Two loose cells, 96 g together, sit in an open holder inside a small robot car and are changed from below between hires. This part closes the opening and keeps them from shaking out. Datum: centre of the opening, on the underside of the car's floor, mm.

- Opening 78 long (x) by 43 wide (y), through a 3 mm floor.
- Two lead notches at the −x end, 5 wide at y ±10, reach x −45.5 and must be covered too.
- M3 threads, 4 deep, in the floor at x ±44, y 0.
- The cells lie along x at y ±10; their lowest line is 1.4 above the datum.
- Nothing may hang more than 5 below the datum, screw heads included.
- Used indoors, opened several times a day. 100 a year.

The load is only the cells' weight and some shaking, so a flat PETG plate, 2.4 thick, will do. It prints with its outer face on the bed and needs no supports.

The plate is 96 by 48. That laps the opening's long sides by 2.5 and also passes the ends of the lead notches by 2.5. Two M3 button-head screws go through 3.4 holes, and with their heads the door hangs about 4 below the floor.

On the inside, a raised frame 1 high drops into the opening with 0.3 of play all round and locates the door before the screws go in; its top edge is chamfered. Two ribs cross it under the cells. Their tops stand 0.4 below the cells, so the door closes without pressing on them, yet they can't drop far. A frame with ribs does this with less plastic than a full pad.

The part in CadQuery (millimetres):

```python
"""Battery door. Closes the hatch and its notches from below; its pad enters the hatch and keeps the cells in.
The outer face lies at z = 0, so the brief's datum, the floor's underside, is at z = 2.4."""

import cadquery as cq

M3_CLEAR = 3.4
BOSS_D = 8
LEAD_IN = 0.4
WALL_IN = 21.5
DOOR_T, DOOR_PAD, DOOR_LAP, DOOR_SCREW_X = 2.4, 1, 2.5, 44
HOLDER_L = 77

door = (
    cq.Workplane("XY")
    .rect(2 * DOOR_SCREW_X + BOSS_D, 2 * (WALL_IN + DOOR_LAP))
    .extrude(DOOR_T)
    .edges("|Z")
    .fillet(3)
    .faces(">Z")
    .workplane()
    .rarray(2 * DOOR_SCREW_X, 1, 2, 1)
    .hole(M3_CLEAR)
)

pad_plane = cq.Workplane("XY").workplane(offset=DOOR_T)
ribs = pad_plane.rarray(36, 1, 2, 1).rect(2, 2 * WALL_IN - 3).extrude(DOOR_PAD)
pockets = (
    pad_plane.rect(HOLDER_L - 3.6, 2 * WALL_IN - 4.6)
    .extrude(DOOR_PAD)
    .edges("|Z")
    .fillet(1)
    .cut(ribs)
)
pad = (
    pad_plane.rect(HOLDER_L + 0.4, 2 * WALL_IN - 0.6)
    .extrude(DOOR_PAD)
    .edges("|Z")
    .fillet(1)
    .faces(">Z")
    .edges()
    .chamfer(LEAD_IN)
    .cut(pockets)
)

result = door.union(pad)
```
